- 3,600 a year are needed to hold a plastic parcel tray to an aluminium carrier, six to a tray.
- Datum: the carrier's top face, with an M4 thread on the axis.
- The tray's floor is 4 thick. At each point it has an 11 mm through hole and, from above, a recess 17 in diameter and 1.5 deep, which leaves 2.5 of plastic.
- An M4 countersunk screw with a 9 mm head comes from above. Parcels slide over the spot, so nothing may stand above z = 4.
- The tray must not lift off when tipped by 60° with 5 kg. It grows and shrinks by up to 0.35 sideways against the carrier and must stay free to do so.
- Dry hall, 5 to 40 °C, rubbed by cartons.

If the screw clamped the plastic, the ABS would creep and could not move. So the collar takes the clamp itself: a 10 mm sleeve stands on the carrier, 2.6 high beside plastic of 2.5, and a 16 mm flange lies over the tray with 0.1 of play. A sleeve of 2.5 would leave no gap under the flange: wherever the plastic was a little over 2.5 or the sleeve a little under, the screw would clamp the tray after all and it couldn't move.

A recess cut 1.5 deep from above would pass every stray of the formed floor's thickness on to the plastic under the flange. So the tray's designer is asked to mill it to the thickness it leaves, 2.3 to 2.5 from the underside. With the sleeve at 2.6 ± 0.05, anodised, the play is then 0.05 to 0.35.

Both diameters leave 0.5 mm all round in the tray's hole and recess, more than the 0.35 it moves. The flange still overlaps the plastic by 2.5 mm.

The flange is 1.3 thick, so the top comes to 3.9, just under the parcel face. A 90° countersink 10 mm wide sets the 9 mm head about half a millimetre deeper. At the flange's root 1.3 mm of metal is left between countersink and the sleeve's outside, measured level; square to the countersink's flank it is 0.9 mm.

It is a plain lathe part from aluminium bar, anodised against rubbing.

CAD program (FreeCAD, mm):

```python
"""Tray collar."""

import FreeCAD as App
import Part
from FreeCAD import Vector

SINK_D = 10
TRAY_COLLAR_D, TRAY_COLLAR_T = 16, 1.3
TRAY_SLEEVE_D = 10
TRAY_LAND = 2.5
TRAY_SLEEVE_L = TRAY_LAND + 0.1  # play under the flange, so that the screw never clamps the tray
CLEAR = {3: 3.4, 4: 4.5, 5: 5.5, 6: 6.6}


def boss(d, z0, z1):
    return Part.makeCylinder(d / 2, z1 - z0, Vector(0, 0, z0))


def countersunk(z, t):
    """Hole for ISO 10642 M4 through a wall under z."""
    sink = (SINK_D - CLEAR[4]) / 2  # depth of the 90 degree cone
    hole = boss(CLEAR[4], z - t - 1, z - sink)
    cone = Part.makeCone(CLEAR[4] / 2, SINK_D / 2, sink, Vector(0, 0, z - sink))
    return hole.fuse(cone)


top = TRAY_SLEEVE_L + TRAY_COLLAR_T
collar = boss(TRAY_SLEEVE_D, 0, TRAY_SLEEVE_L)
collar = collar.fuse(boss(TRAY_COLLAR_D, TRAY_SLEEVE_L, top))
collar = collar.cut(countersunk(top, top)).removeSplitter()

result = collar
Part.show(result)
```
